Where a drive shaft leaves the dry box of a pool robot, this piece closes the port, against 0.4 bar of chlorinated water, and carries the shaft. From the port's outer face on the shaft's axis, the port is 40.1 mm wide, opened to 43.1 over the first 3.2 mm, with screw holes for 2.9 mm at ±19.8 both ways; the 8 mm shaft turns at 99 rpm in a 608 bearing (22 × 7) whose outer side is level with that face, and needs a lip seal 8 × 16 × 5 outside it. The gearmotor's mount, a cup with a 34 mm bore, ends 5 mm inside, with two opposite dogs, 7.8 wide and 1.5 high at a radius of 18.5, that bring a reaction of 1.5 N m; outside, a gear begins 15 mm from the face. Yearly need: 100,000.

Everything that lines up the shaft belongs in one piece, so bearing seat, seal seat and spigot share an axis here. PP-GF30 is stiff enough and doesn't mind chlorine.

The spigot is 39.8 mm across and leaves 1.65 mm to the port's wide part, which squeezes a 2 mm O-ring by 17 per cent. Water presses the cap onto the port, so the screws needn't hold it against depth.

A moulded hole isn't round enough for the bearing, so I mould that seat with stock and bore it to 21.92 mm for a press fit. A shoulder with a 13.6 mm hole parts it from the seal's seat of 15.9 mm, which stands outside in a 22 mm collar.

The spigot reaches 5 mm in, clamps the motor's mount and takes its dogs in two slots 8 wide and 1.7 deep. Each carries 1.5 / (2 × 0.0185) = 41 N. Four screws through a 48 mm square plate pass that to the box.

CAD program (CadQuery, mm):

```python
"""Seal cap. Holds the output shaft's bearing 608 in a bored seat, and its lip seal 8 x 16 x 5, whose rubber coat stands 0.3 over the seat."""

import math
import cadquery as cq

WALL = 3
DRAFT = 0.7  # degrees
UP = (0, 0, 1)
DOWN = (0, 0, -1)
CLEAR = {2.2: 2.6, 2.9: 3.3, 3: 3.4, 3.5: 4, 4: 4.4, 4.2: 4.7}
PORT_D = 40
CAP_SCREW = 19.8
BEARING, SEAL = (8, 22, 7), (8, 16, 5)
BEARING_SEAT = BEARING[1] - 0.08


def cone(at, way, d, length, draft=DRAFT):
    """A round shape, d across at its foot, that narrows along way."""
    top = d / 2 - length * math.tan(math.radians(draft))
    return cq.Workplane(obj=cq.Solid.makeCone(d / 2, top, length, cq.Vector(*at), cq.Vector(*way)))


def turned(profile):
    """Revolves a profile of (radius, height) about Z."""
    return cq.Workplane("XZ").polyline(profile).close().revolve(360, (0, 0, 0), (0, 1, 0))


r = PORT_D / 2 - 0.1

plate = (
    cq.Workplane("XY")
    .rect(2 * CAP_SCREW + 8.4, 2 * CAP_SCREW + 8.4)
    .extrude(WALL)
    .edges("|Z")
    .fillet(4.2)
    .faces(">Z")
    .workplane()
    .rarray(2 * CAP_SCREW, 2 * CAP_SCREW, 2, 2)
    .hole(CLEAR[2.9])
)
spigot = turned([(r, 0), (r - 0.05, -4.5), (r - 0.4, -5), (r - 2.6, -5), (r - 2.7, 0)])
bore = turned([
    (0, -BEARING[2]),
    (BEARING[1] / 2 + 0.4, -BEARING[2]),
    (BEARING_SEAT / 2, 0.4 - BEARING[2]),
    (BEARING_SEAT / 2, 0),
    (6.8, 0),
    (6.8, WALL),
    (SEAL[1] / 2 - 0.05, WALL),
    (SEAL[1] / 2 - 0.05, WALL + SEAL[2]),
    (SEAL[1] / 2 + 0.4, WALL + SEAL[2] + 0.5),
    (0, WALL + SEAL[2] + 0.5),
])
pockets = (
    cq.Workplane("XY", origin=(0, 0, -5))
    .pushPoints([(r - 1, 0), (1 - r, 0)])
    .rect(5, 8)
    .extrude(1.7)
)

result = (
    plate
    .union(spigot)
    .union(cone((0, 0, 0), DOWN, BEARING[1] + 6, BEARING[2]))
    .union(cone((0, 0, WALL), UP, SEAL[1] + 6.4, SEAL[2] + 0.5))
    .cut(bore)
    .cut(pockets)
)
```
